One shaft carries a router's cutter and its motor's rotor. Distances are from the cutter-end face.

- Cutter: ER20 collet (ISO 15488), M25 x 1.5 nut, shanks to 13 mm. Socket true to the bearing seats within 0.005 mm.
- Two 7005 bearings, 25 mm bore, at 48–60 and 76–88 mm, M25 x 1.5 locknut at 36–48 mm.
- Bearing cap, 30.6 mm bore, at 90–96 mm.
- Rotor, fitted from the rear: 20 mm bore at 140–212 mm, 23.6 mm for 15 mm beyond each end.
- 6002 bearing, 15 mm bore, at 269–278 mm, M15 x 1 locknut to 292 mm.
- Each locknut is centred by a plain bore, 3.5 mm long, on the ground bearing seat, which runs 3 mm past the bearing.
- Fan bush at 297–317 mm: 10 mm bore, flats 8.1 mm apart, M5 end screw.
- Load: 300 N sideways and 300 N axially, 11.2 mm ahead of the face; 0.6 N m at 24,000 rpm.
- Nut tightened to 80 N m; spanner room at 13–36 mm.
- 4,000 a year.

Running true and stiff is harder here than being strong. The bearing centres are 205.5 mm apart, so the rear one carries 300 × 79.2/205.5 = 116 N. At the 19.4 mm relief by the rotor's front end, bending is 116 × 133.5/717 = 22 MPa.

Tightening the nut loads the shaft more. I count the 19 mm spanner flats as a 19 mm tube round the 14.7 mm socket: 80 N m gives about 92 MPa of shear.

The shaft is turned from 20MnCr5, its flats are milled, and it is case-hardened and ground. The hard skin resists wear from collet changes.

Behind the collar the diameters fall from 23 to 20.04, 18, 15 and 10 mm, so rotor, bearing and fan all go on from the rear. The rotor seat is 0.04 mm oversize for a shrink fit. The 30 mm collar stops the front bearings and clears the cap by 0.3 mm a side. Reliefs 2 mm wide let the grinding wheel run out at the shoulders.

The model, in FreeCAD:

```python
"""Shaft, built along z with the cutter end up. The cutter-end face is at z = 282, so z is 282 less the brief's distance; z = 0 is the motor housing's rear face, and LENGTH is that housing's."""

from math import cos, radians, sqrt, tan
import FreeCAD as App
import Part
from FreeCAD import Vector

PITCH = {3: 0.5, 4: 0.7, 5: 0.8, 6: 1}  # ISO metric coarse
BREAK = 0.5  # chamfer on turned edges
RELIEF_W, RELIEF_H, RELIEF_R = 2, 0.3, 0.5  # grinding relief at a shoulder
LENGTH = 197
STACK_AT = 70
STACK = 72
ROTOR_BORE = 20
ROTOR_FIT = 0.04
F_BORE, F_WIDTH = 25, 12  # 7005
R_BORE, R_WIDTH = 15, 9  # 6002
SPACER = 16
REAR_AT = 4
PILOT_L = 3
NOSE_L = 45
LIP = 4
MAZE_L = 4
PAIR_END = LENGTH + NOSE_L - MAZE_L - LIP
PAIR_AT = PAIR_END - 2 * F_WIDTH - SPACER
LOCKNUT_L = 12
REAR_NUT_L = 14
SHAFT_END, ER_MOUTH, ER_ANGLE = 282, 20, 8
ER_THREAD = 25
ER_THREAD_L = 13.5
SOCKET_D, SOCKET_L = 13.5, 34  # room for a 13 mm shank
TAPER_L = (ER_MOUTH - SOCKET_D) / 2 / tan(radians(ER_ANGLE))
NECK_D, FLATS_AF, FLATS = 22.8, 19, (251, 263)  # spanner flats
COLLAR_D, COLLAR_L, MID_D = 30, 8, 23
TAIL_D = 18
TAIL_NECK = 13.5
FAN_AT, STUB_D, STUB_L, STUB_AF = -15, 10, 20, 8  # two flats drive the fan
STUB_DEPTH, CENTRE_D = 12, 6  # M5 behind a centre hole
SHAFT_START = FAN_AT - STUB_L
FRONT_THREAD = (PAIR_END + PILOT_L + 2.5, PAIR_END + LOCKNUT_L + 1)
REAR_THREAD = (REAR_AT - REAR_NUT_L - 1, REAR_AT - PILOT_L - RELIEF_W)
NECK = (FRONT_THREAD[1], SHAFT_END - ER_THREAD_L)
THREAD_RELIEFS = [(TAIL_NECK, REAR_THREAD[1], REAR_AT - PILOT_L), (NECK_D, PAIR_END + PILOT_L, FRONT_THREAD[0])]
SEAT_RELIEFS = [(d - 2 * RELIEF_H, z, z + RELIEF_W)
                for d, z in ((R_BORE, REAR_AT + R_WIDTH - RELIEF_W), (ROTOR_BORE, STACK_AT + STACK - RELIEF_W), (F_BORE, PAIR_AT))]


def turned(outline):
    """Revolves an outline of (diameter, z) about z."""
    points = [Vector(d / 2, 0, z) for d, z in outline]
    half = Part.Face(Part.makePolygon(points + points[:1]))
    return half.revolve(Vector(0, 0, 0), Vector(0, 0, 1), 360)


def seat_relief(d, start, end):
    """A ring that cuts a groove with round corners at its bottom."""
    r, outer = d / 2, d / 2 + COLLAR_D / 2
    mid = RELIEF_R * (1 - sqrt(0.5))
    a, b = Vector(r + RELIEF_R, 0, start), Vector(r, 0, start + RELIEF_R)
    c, e = Vector(r, 0, end - RELIEF_R), Vector(r + RELIEF_R, 0, end)
    f, g = Vector(outer, 0, end), Vector(outer, 0, start)
    edges = [
        Part.Arc(a, Vector(r + mid, 0, start + mid), b).toShape(),
        Part.LineSegment(b, c).toShape(),
        Part.Arc(c, Vector(r + mid, 0, end - mid), e).toShape(),
        Part.LineSegment(e, f).toShape(),
        Part.LineSegment(f, g).toShape(),
        Part.LineSegment(g, a).toShape(),
    ]
    return Part.Face(Part.Wire(edges)).revolve(Vector(0, 0, 0), Vector(0, 0, 1), 360)


def flats(width, across, start, length):
    """Two blocks that leave a pair of flats."""
    return [Part.makeBox(width, 5, length, Vector(-width / 2, y, start)) for y in (across / 2, -across / 2 - 5)]


def tapped(d, depth, start):
    """Blind metric holes, drilled two pitches past the thread."""
    return [Part.makeCylinder(d / 2, depth, start),
            Part.makeCylinder((d - PITCH[d]) / 2, depth + 2 * PITCH[d], start)]


def shaft_outline(stock=0, under=0):
    """The steps from the fan end to the collar, and from the collet end to the collar; stock is left on the ground seats, and under is taken off the threads' diameters; both are 0 here."""
    shoulder, rotor_end, lead_in = REAR_AT + R_WIDTH, STACK_AT + STACK, (ER_THREAD - NECK_D) / 2
    rear, rotor, front = (d + 2 * stock for d in (R_BORE, ROTOR_BORE + ROTOR_FIT, F_BORE))
    tail = [(STUB_D - 2 * BREAK, SHAFT_START), (STUB_D, SHAFT_START + BREAK), (STUB_D, FAN_AT), (TAIL_NECK, FAN_AT), (TAIL_NECK, REAR_THREAD[0]),
            (R_BORE - under, REAR_THREAD[0] + (R_BORE - TAIL_NECK) / 2), (R_BORE - under, REAR_THREAD[1]), (rear, REAR_THREAD[1] + 1), (rear, shoulder - stock), (TAIL_D, shoulder - stock)]
    middle = [(TAIL_D, STACK_AT), (rotor, STACK_AT + 2 * (rotor - TAIL_D)), (rotor, rotor_end), (MID_D, rotor_end), (MID_D, PAIR_AT - COLLAR_L - 3), (COLLAR_D, PAIR_AT - COLLAR_L)]
    nose = [(NECK_D, SHAFT_END), (ER_THREAD - under, SHAFT_END - lead_in), (ER_THREAD - under, FRONT_THREAD[0]), (front, FRONT_THREAD[0] - 1), (front, PAIR_AT + stock), (COLLAR_D, PAIR_AT + stock)]
    return tail, middle, nose


tail, middle, nose = shaft_outline()
lead_in = (ER_THREAD - NECK_D) / 2
shaft = turned([(0, SHAFT_START), *tail, *middle, *nose[::-1], (0, SHAFT_END)])
cuts = [
    turned([(0, SHAFT_END), (ER_MOUTH, SHAFT_END), (SOCKET_D, SHAFT_END - TAPER_L), (SOCKET_D, SHAFT_END - SOCKET_L), (0, SHAFT_END - SOCKET_L)]),
    turned([(ER_THREAD, NECK[0] - lead_in), (NECK_D, NECK[0]), (NECK_D, NECK[1]), (COLLAR_D, NECK[1]), (COLLAR_D, NECK[0] - lead_in)]),
]
for d, start, end in THREAD_RELIEFS:
    cuts.append(turned([(d, start), (COLLAR_D, start), (COLLAR_D, end), (d, end)]))
for d, start, end in SEAT_RELIEFS:
    cuts.append(seat_relief(d, start, end))
cuts += flats(NECK_D, FLATS_AF, FLATS[0], FLATS[1] - FLATS[0])
cuts += flats(STUB_D, STUB_AF, SHAFT_START, STUB_L - 1)
cuts += tapped(5, STUB_DEPTH, Vector(0, 0, SHAFT_START))
cuts.append(turned([(0, SHAFT_START), (CENTRE_D, SHAFT_START), (0, SHAFT_START + CENTRE_D * cos(radians(30)))]))
for tool in cuts:
    shaft = shaft.cut(tool)

result = shaft.removeSplitter()
Part.show(result)
```
